- In a box on a robot's elbow, a plastic slider draws a hose conduit back. It runs on two parallel rods; design the rod.
- Datum: inner face of the rear end plate, x along the box. The front end plate's inner face is at x = 640.
- Each end plate has a blind round seat for the rod, 20.2 mm across and 12 mm deep.
- The slider is acetal, 40 mm long, with a 20.3 mm bore, and travels 420 mm.
- A compression spring of 22 mm inside diameter lies round the rod ahead of the slider.
- Side load: about 50 N per rod, anywhere along it.
- Water may drip from the hoses, and lubricant would collect dust.
- The rod rides on the elbow, where every kilogram costs payload.
- 800 a year.

The seats, the slider and the spring all point to 20 mm outside diameter, which leaves 0.3 mm in the slider's bore and 1 mm all round inside the spring. What remains open is the material and whether the rod is solid.

I take polished tube in stainless steel 304. It does not rust under dripping water, and acetal runs on it dry. The bore is 16 mm. A solid rod would weigh 1.6 kg and this one weighs 0.6 kg. With 50 N at mid-span the tube bends 50 · 640³ / (48 · 193,000 · 4,637) = 0.3 mm, which the slider can follow.

The length is 663 mm: 640 between the plates plus two 12 mm seats, less 0.5 mm at each end so the plates close on the box and not on the rod. It is sawn square and needs no thread or groove, because the blind seats hold it.

CAD program (FreeCAD, mm):

```python
"""Guide rod. It lies along z, which is the brief's x: z = 0 is the inner face of the rear end plate. Only BOX_X counts from elsewhere, the elbow's axis."""

import FreeCAD as App
import Part
from FreeCAD import Vector

BOX_X = (-240, 440)
BOX_END_T = 20
GUIDE_ROD = (16, 20)
GUIDE_SINK = 12
SLIDER_L = 40


def sleeve(bore, outside, z0, z1):
    """A plain ring."""
    r, R = bore / 2, outside / 2
    base = Vector(0, 0, z0)
    return Part.makeCylinder(R, z1 - z0, base).cut(Part.makeCylinder(r, z1 - z0, base))


BOX_L = BOX_X[1] - BOX_X[0]
SPRING_L = BOX_L - 2 * BOX_END_T - SLIDER_L
GUIDE_ROD_ENDS = (0.5 - GUIDE_SINK, SLIDER_L + SPRING_L + GUIDE_SINK - 0.5)

result = sleeve(*GUIDE_ROD, *GUIDE_ROD_ENDS)
Part.show(result)
```
